Steel rack pistons in a swivel drive must not touch their anodised cylinders. Twelve thousand of these parts a year keep them apart, two on each piston.

- Cylinder: 10 mm, honed and greased.
- Piston: 9.6 mm, with a groove 8.2 mm in diameter and 2.4 mm wide for each part. The groove is closed on both sides, but for a gap in the wall next to the teeth: there the piston is cut flat 3.7 mm from its axis, deeper than the groove's floor.
- Tooth force pushes the piston sideways. When it hits its end stop, the part nearer the pinion takes up to about 220 N for an instant.
- Side play shifts the drive's end position, so it should stay near 0.03 mm.
- Up to 2.1 cycles a second, 13 mm stroke, from -10 °C, in oil mist.

The part has to pass over a 9.6 mm piston and close into an 8.2 mm groove, so it is a ring with a 1 mm slit that springs open. Acetal is elastic enough for that, slides well on anodised aluminium and takes up little moisture, which would change its size.

The wall sets the play, so bore and outside are turned in one chucking rather than moulded. With 8.2 mm inside and 9.97 mm outside the wall is 0.885 mm, and the play in the cylinder is 0.03 mm. The width is 2.2 mm, leaving 0.2 mm in the groove. On the inner face the 220 N blow gives 220 / (8.2 × 2.2) = 12 MPa, which acetal bears for a moment.

The model, in FreeCAD:

```python
"""Guide ring."""

import FreeCAD as App
import Part
from FreeCAD import Vector

GUIDE_GROOVE_D = 8.2
GUIDE_D, GUIDE_W, GUIDE_SLIT = 9.97, 2.2, 1  # side play would shift the end positions

ring = Part.makeCylinder(GUIDE_D / 2, GUIDE_W)
ring = ring.cut(Part.makeCylinder(GUIDE_GROOVE_D / 2, GUIDE_W))
ring = ring.cut(Part.makeBox(GUIDE_D, GUIDE_SLIT, GUIDE_W, Vector(0, -GUIDE_SLIT / 2, 0)))

result = ring.removeSplitter()
Part.show(result)
```
